Round an indoor robot's base runs a housing that hides the chassis and bears the edge of a deck on which drinks get spilled; 2,000 a year. Heights count from the floor, x and y (aft) from the middle: it continues a skirt that ends at 52 mm, 580 x 535 mm large with arcs of 800 (ends), 1,100 (sides) and 115 mm (corners), and a tongue 3 mm high and 1.2 thick; a nose panel fills the front up to 102 and back to y −178 at its foot and −206 at its top, and a rear panel 226 mm wide, inside the wall at y 273, reaches 118. The deck's edge runs 13.5 mm inside the outline, 167 to 171 mm high and rising to 214 at y 0 to 50; there the two feet of an arch, 33 x 70 mm, rise between deck and rim, at y 6 to 77 and out to x ±252; screws of 4.2 mm reach it from a plate at 133, at ±192/±213; a 28 x 36 mm lens sits in front at 140, and a 19 mm push button on the right, at y 26, height 110.

One ring in 3 mm PC-ABS leaves no joints for spills or knocks to open. At 2,000 a year it is moulded. The wall leans in by 3 degrees, which gives the mould its draft, and its foot is rebated over the skirt's tongue.

The top turns inward as a rim with a 4 mm outer radius. Below it hang sills, 8 mm wide and 2 mm thick, ahead of y −85 and behind 135. They bear foam tape under the deck's edge, where spills run off. Their tops follow the deck's face, 4.4 mm under it, which leaves the tape 1.4 mm. In the middle 214 mm of front and rear they therefore dip below 163.5 mm, the top of the tabs at the corners: cut level with those, they would stand up to 0.7 mm too high under the tape and leave it only 0.7 mm.

At each corner a 19 mm cup reaches down to the plate. The screw passes through its floor into the deck, so four screws hold both pieces. Nose and rear panel get open notches, which need no slides. Slides form only the lens window and a shallow round recess on each side, the right one with a 19.2 mm hole for the button.

The model, in build123d:

```python
"""Shell."""

import math
from functools import cache
from build123d import *

BASE_L, BASE_W = 580, 535
END_R, SIDE_R, CORNER_R = 800, 1100, 115
WALL, WALL_LEAN, SEAM = 3, 3, 0.5
SKIRT_Z = 22
SKIRT_TOP = 52
LAP_H, LAP_T = 3, 1.2  # step joint between skirt and shell
NOSE_TOP, NOSE_END_Y, NOSE_RAKE, NOSE_R = 102, -178, 28, 22
RIM_INSET, RIM_R = 13, 4
DECK_Z, DECK_FALL, DECK_DOME = 172, 5, 10
HUMP_H, HUMP_RISE, HUMP_DROP, HUMP_FLANK = 42, (-115, 0), (50, 165), (140, 222)
EMBLEM_W, EMBLEM_H, EMBLEM_Z, EMBLEM_R = 28, 36, 140, 4
DISH_D = 70
DISH_DEPTH = 1
DISH_Y = 26
DISH_Z = 110
KEY_HOLE = 19.2
BAY_NOTCH_W, BAY_NOTCH_TOP = 216, 112  # opening for the rear panel
LUG_X, LUG_Y, LUG_Z, LUG_W, LUG_WALL, CUP_D = 192, 213, 161, 30, 2.5, 19
BOSS_HOLE = 4.6
SILL_W = 8
SILL_T = 2
SILL_LIP = 1.6
SILL_ENDS = (-85, 135)
TAPE_T = 1.4
DRAFT = 1
PLATE_T = 3
PLATE_Z = SKIRT_Z + WALL
FLOOR = PLATE_Z + PLATE_T
POST_L = 102
SUPPORT_Z = FLOOR + POST_L
SHELF = SUPPORT_Z + PLATE_T
CAB_Z = 285
SIDES = (1, -1)
UP = (Align.CENTER, Align.CENTER, Align.MIN)


def tan(degrees):
    return math.tan(math.radians(degrees))


def corners(x, y):
    return [(sx * x, sy * y) for sy in (-1, 1) for sx in SIDES]


def corner_centre():
    """Where the base's corner arc has its centre, so that it touches the side arc and the end arc."""
    side, end = Vector(BASE_W / 2 - SIDE_R, 0), Vector(0, BASE_L / 2 - END_R)
    a, b, way = SIDE_R - CORNER_R, END_R - CORNER_R, (end - side).normalized()
    along = (a * a - b * b + (end - side).length ** 2) / (2 * (end - side).length)
    return side + way * along + Vector(-way.Y, way.X) * math.sqrt(a * a - along * along)


def side_x(y, inset):
    return BASE_W / 2 - SIDE_R + math.sqrt((SIDE_R - inset) ** 2 - y * y)


def lean(z):
    return (z - SKIRT_TOP) * tan(WALL_LEAN)


LUGS = corners(LUG_X, LUG_Y)
DISH = Pos(side_x(DISH_Y, lean(DISH_Z) + DISH_DEPTH), DISH_Y, DISH_Z) * Rot(0, 0, math.degrees(DISH_Y / SIDE_R)) * Rot(0, 90 - WALL_LEAN, 0)
KEY = Pos(-DISH.position.X, DISH_Y, DISH_Z) * Rot(0, 0, -math.degrees(DISH_Y / SIDE_R)) * Rot(0, WALL_LEAN - 90, 0)


def plan(inset):
    """The base's outline from above, drawn in by inset."""
    corner = corner_centre()
    side, end = Vector(BASE_W / 2 - SIDE_R, 0), Vector(0, BASE_L / 2 - END_R)
    a, b = (corner + (corner - centre).normalized() * (CORNER_R - inset) for centre in (side, end))
    with BuildSketch() as outline:
        with BuildLine():
            for s in SIDES:
                RadiusArc((s * a.X, -s * a.Y), (s * a.X, s * a.Y), inset - SIDE_R)
                RadiusArc((s * a.X, s * a.Y), (s * b.X, s * b.Y), inset - CORNER_R)
                RadiusArc((s * b.X, s * b.Y), (-s * b.X, s * b.Y), inset - END_R)
                RadiusArc((-s * b.X, s * b.Y), (-s * a.X, s * a.Y), inset - CORNER_R)
        make_face()
    return outline.sketch


def drum(z0, inset0, z1, inset1):
    """A solid of the base's outline between two heights."""
    with BuildPart() as body:
        loft([Pos(0, 0, z0) * plan(inset0), Pos(0, 0, z1) * plan(inset1)], ruled=True)
    return body.part


def wall_body(depth, z0, z1):
    """All that lies deeper than depth under the base's leaning wall."""
    return drum(z0, depth + lean(z0), z1, depth + lean(z1))


def ease(value, start, end):
    t = min(max((value - start) / (end - start), 0), 1)
    return t * t * (3 - 2 * t)


def hump(y):
    return HUMP_H * (ease(y, *HUMP_RISE) - ease(y, *HUMP_DROP))


def rim_z(y):
    return DECK_Z - DECK_FALL * (y / (BASE_L / 2 - RIM_INSET)) ** 2 + hump(y)


def deck_z(x, y):
    """The deck is gently domed, and its flanks climb to the rim at the feet of the arch."""
    dome = 1 - (x / (BASE_W / 2 - RIM_INSET)) ** 4 - (y / (BASE_L / 2 - RIM_INSET)) ** 4
    return rim_z(y) - hump(y) * (1 - ease(abs(x), *HUMP_FLANK)) + DECK_DOME * dome


def under(height, x, y, depth):
    """The height at depth under a sloping face."""
    return height(x, y) - depth * math.hypot(1, height(x + 0.5, y) - height(x - 0.5, y), height(x, y + 0.5) - height(x, y - 0.5))


def below_rim(depth):
    """All that lies deeper than depth under the shell's rim."""
    with BuildPart() as body:
        with BuildSketch(Plane.YZ.offset(-BASE_W)):
            with BuildLine():
                rim = Spline([(y, under(lambda _, v: rim_z(v), 0, y, depth)) for y in range(-300, 301, 15)])
                Polyline(rim @ 1, (300, 0), (-300, 0), rim @ 0)
            make_face()
        extrude(amount=2 * BASE_W, dir=(1, 0, 0))
    return body.part


@cache
def below_deck(depth, to=None):
    """All that lies deeper than depth under the deck's face, or the layer between two depths."""
    sections, across = [], range(-260, 261, 13)
    for y in range(-285, 286, 19):
        top, bottom = ([Vector(x, y, under(deck_z, x, y, d)) for x in across] for d in (depth, to or 0))
        curve = Edge.make_spline(top, parameters=list(across))
        floor = Edge.make_spline(bottom, parameters=list(across)) if to else Edge.make_line((across[0], y, 0), (across[-1], y, 0))
        sections.append(Wire([curve, Edge.make_line(curve @ 1, floor @ 1), floor, Edge.make_line(floor @ 0, curve @ 0)]))
    return Solid.make_loft(sections)


def nose_outline(margin):
    """What lies within the nose's edge as seen from the side, widened by margin."""
    top, end = NOSE_TOP + margin, NOSE_END_Y + margin
    with BuildPart() as body:
        with BuildSketch(Plane.YZ) as side:
            Polygon((-BASE_L, SKIRT_Z), (end + NOSE_RAKE * (SKIRT_TOP - SKIRT_Z) / (NOSE_TOP - SKIRT_TOP), SKIRT_Z), (end - NOSE_RAKE, top), (-BASE_L, top), align=None)
            fillet(side.vertices().group_by(Axis.Y)[-1].sort_by(Axis.X)[-1], NOSE_R + margin)
        extrude(amount=BASE_W, both=True)
    return body.part


def lap_rebate():
    return drum(SKIRT_TOP - 1, WALL - LAP_T - 0.3, SKIRT_TOP + LAP_H + 0.3, WALL - LAP_T - 0.2)


def lug_slot(x, y, width):
    """From a cup outward, through the shell's corner."""
    way = Vector(x, y) - Vector(math.copysign(corner_centre().X, x), math.copysign(corner_centre().Y, y))
    with BuildSketch() as slot:
        with Locations(Vector(x, y) + way.normalized() * 30):
            SlotCenterToCenter(60, width, rotation=math.degrees(math.atan2(way.Y, way.X)))
    return slot.sketch


def lug_tab(x, y):
    """The tab that carries a cup, from the shell's corner inward."""
    with BuildSketch() as tab:
        add(lug_slot(x, y, LUG_W))
        add(plan(RIM_INSET - LUG_WALL), mode=Mode.INTERSECT)
    return tab.sketch


def rear_notch(margin=0):
    with BuildPart() as body:
        with BuildSketch(Plane.XZ.offset(-BASE_L / 2 + 30)) as notch:
            Polygon(*[(s * (BAY_NOTCH_W / 2 + margin + (BAY_NOTCH_TOP - z) * tan(WALL_LEAN)), z) for s, z in ((-1, SKIRT_Z), (1, SKIRT_Z), (1, BAY_NOTCH_TOP + margin), (-1, BAY_NOTCH_TOP + margin))], align=None)
            fillet(notch.vertices().group_by(Axis.Y)[-1], 8 + margin)
        extrude(amount=-60)
    return body.part


def side_openings():
    """What the mould's slides form: the lens's window, and a round recess on each side, the right one with the push button's hole."""
    with BuildPart() as emblem:
        with BuildSketch(Plane((0, -BASE_L / 2 - 1, EMBLEM_Z), (1, 0, 0), (0, 1, 0))):
            RectangleRounded(EMBLEM_W + 0.8, EMBLEM_H + 0.8, EMBLEM_R + 0.4)
        extrude(amount=12, taper=DRAFT)
    with BuildPart() as left:
        with Locations(DISH):
            Cone(DISH_D / 2 - 2, DISH_D / 2 + 4, 3 * DISH_DEPTH, align=UP)
    with BuildPart() as right:
        with Locations(KEY):
            Cone(DISH_D / 2 - 2, DISH_D / 2 + 4, 3 * DISH_DEPTH, align=UP)
        with Locations(Pos((KEY * Pos(0, 0, (DISH_DEPTH - WALL) / 2)).position) * Rot(0, 90, 0)):
            Cylinder(KEY_HOLE / 2, 2 * WALL)
    return emblem.part, left.part, right.part


def sill_band(outer, inner, ends=SILL_ENDS):
    """What lies between two insets of the base's outline, ahead of the arch's feet or behind them."""
    with BuildPart() as body:
        with BuildSketch():
            for y in ends:
                with Locations((0, y + math.copysign(BASE_L / 4, y))):
                    Rectangle(BASE_W, BASE_L / 2)
            add(plan(outer), mode=Mode.INTERSECT)
            add(plan(inner), mode=Mode.SUBTRACT)
        extrude(amount=CAB_Z)
    return body.part


@cache
def shell_blank():
    """The white shell as the two halves of its mould form it."""
    top = DECK_Z + HUMP_H + 5
    with BuildPart() as shell:
        add(wall_body(0, SKIRT_TOP + SEAM, top))
        add(below_rim(0), mode=Mode.INTERSECT)
        fillet([e for e in shell.edges() if e.bounding_box().min.Z > LUG_Z], RIM_R)
        with BuildPart(mode=Mode.SUBTRACT):
            add(wall_body(WALL, SKIRT_TOP, top))
            add(below_rim(WALL), mode=Mode.INTERSECT)
        with BuildPart():  # a lip hangs from the rim at each corner
            for x, y in LUGS:
                extrude(Pos(0, 0, LUG_Z) * lug_tab(x, y), amount=rim_z(y) - LUG_Z - 2)
            add(sill_band(RIM_INSET - SILL_LIP, RIM_INSET + SILL_W) & below_rim(2) - below_deck(WALL + TAPE_T + SILL_T))  # and so do the sills
        with BuildPart(mode=Mode.SUBTRACT):
            extrude(Pos(0, 0, LUG_Z + LUG_WALL) * plan(RIM_INSET), amount=top)
            add(Pos(0, 0, LUG_Z) * sill_band(RIM_INSET, RIM_INSET + SILL_W))  # in the middle of front and rear the sills' tops dip below the tabs'
            add(sill_band(0, RIM_INSET + SILL_W) & below_deck(WALL + TAPE_T), mode=Mode.SUBTRACT)
        rise = LUG_Z + LUG_WALL - SHELF
        with Locations(*[(x, y, SHELF) for x, y in LUGS]):
            Cone(CUP_D / 2, CUP_D / 2 + rise * tan(2 * DRAFT), rise, align=UP)
            Hole(BOSS_HOLE / 2, depth=WALL + 1)
            with Locations((0, 0, WALL)):
                Cone(CUP_D / 2 - LUG_WALL, CUP_D / 2 - LUG_WALL + rise * tan(2 * DRAFT), rise, align=UP, mode=Mode.SUBTRACT)
        add([lap_rebate(), nose_outline(SEAM), rear_notch()], mode=Mode.SUBTRACT)
    return shell.part


with BuildPart() as shell:
    add(shell_blank())
    add(side_openings(), mode=Mode.SUBTRACT)

result = shell.part
```
